A drill head slides along two parallel box beams at up to 0.9 m/s, and each beam needs a running rail on its back. The beam is 76.2 mm wide and 3,321 mm long, and its long edges are rounded to a 12.7 mm radius. Measured from its tail, the sliding shoes cover 586 to 2,591 mm, and a cross plate stands on the beams at 2,868 mm. The head is threaded on from the tail. Each shoe grips the rail's outer edge with a plastic-lined groove 26.0 mm wide and 150 mm long, reaching 27.6 mm inward. It presses on either face with up to 17.5 kN. Water and rock dust fall on the rail. Yearly need: 50.

The groove fixes the thickness: 25.4 mm bar leaves 0.3 mm of play on each face. I choose bright flat bar, 76.2 × 25.4 mm in S355. Its faces are smooth and true enough for a plastic liner without machining, and it can be welded to the beam. The only step is sawing to 2,500 mm.

The rail overhangs the beam by 30 mm, so the groove's lips stay 2.4 mm off the beam, and 46 mm is left over it. The beam's rounded edge takes 12.7 mm of that, so the rail sits flat on 33.5 mm. With the load in the middle of the liner's grip, 17,500 N × 29 mm spread over 150 mm bends the lip at about 31 MPa, which is little for S355.

The rail is welded along both sides of its seat. The outer weld fills the hollow over the beam's rounded edge and must stay flush with the beam's side, or the groove's lips strike it.

It runs from 186 to 2,686 mm, past the shoes at both ends and short of the cross plate. The running faces stay bare and oiled, because paint would use up the play and scrape off.

CAD program (CadQuery, mm):

```python
"""Far rail. z = 0 is its tail end, 186 mm from the beam's tail; FAR_RAIL counts from a point 1,416 mm from the beam's tail."""

import cadquery as cq

RAIL = (76.2, 25.4)
FAR_RAIL = (-1230, 1270)

length = FAR_RAIL[1] - FAR_RAIL[0]

result = cq.Workplane("XY").rect(*RAIL).extrude(length)
```
